- Forms the seat, and again the back, of a small swinging bench on a toy Ferris wheel. One piece must serve as both.
- End plates: two, 2.5 mm thick, 19.5 mm apart inside. Each has an open slot 2.5 mm wide for the seat and one for the back, about 5 mm deep, which ends at the panel's middle.
- Datum: the bench's pivot. The seat's middle is 4.1 mm forward and 17.8 mm down, rising 12° forward. The back's middle is 4.8 mm behind and 14.8 mm down, leaning back 23° from upright.
- Rims pass on both sides, 36 mm apart, and the bench can slide 0.75 mm either way.
- Load: a 5 g toy figure.
- Pushed in by hand, no glue; it must also hold the end plates square.
- 120,000 a year.

Seat and back come close together, and that limits the width. At 11 mm the seat's rear edge stops about 0.3 mm short of the back; a panel 12 mm wide would run into it.

For length, 30 mm leaves 2.75 mm of wood outside each end plate, so the slots don't break out. The rims stay 2.25 mm away even with the bench slid to one side.

The load is 0.05 N, so the end plates' 2.5 mm slots settle the thickness. Plywood of that gauge, laser-cut, needs no further work.

Two slots, 22 mm apart, run from the panel's middle to one long edge. They interlock with the end plates' slots, and their cheeks hold the plates square. A crush rib on each cheek makes the fit 0.26 mm tight in place of glue.

The model, in CadQuery:

```python
"""Bench panel. Seat or back, halved into both end plates (the hangers).

Drawn flat from z = 0, about the panel's own middle and not the bench's pivot; the slots open toward -y.
"""

import cadquery as cq

SHEET = 2.5  # basswood craft plywood; set to each batch's measured thickness
GRIP = 0.02
SLOT = SHEET - GRIP
RIB_H, RIB_W = 0.12, 0.6
RIB_AT = 2.2  # from the root of a halving slot
HANGER_GAP = 19.5
PANEL_L, PANEL_W = 30, 11


def halving(length):
    """Corners of an open slot from its root along +x, with a crush rib on each cheek."""
    side = SLOT / 2
    half = [(0, -side), (RIB_AT - RIB_W / 2, -side), (RIB_AT, RIB_H - side), (RIB_AT + RIB_W / 2, -side), (length, -side)]
    return [*half, *[(x, -y) for x, y in reversed(half)]]


slot = (
    cq.Workplane("XY")
    .polyline(halving(PANEL_W))
    .close()
    .extrude(SHEET)
    .rotate((0, 0, 0), (0, 0, 1), -90)
)

panel = cq.Workplane("XY").rect(PANEL_L, PANEL_W).extrude(SHEET)
for x in (-(HANGER_GAP + SHEET) / 2, (HANGER_GAP + SHEET) / 2):
    panel = panel.cut(slot.translate((x, 0, 0)))

result = panel
```
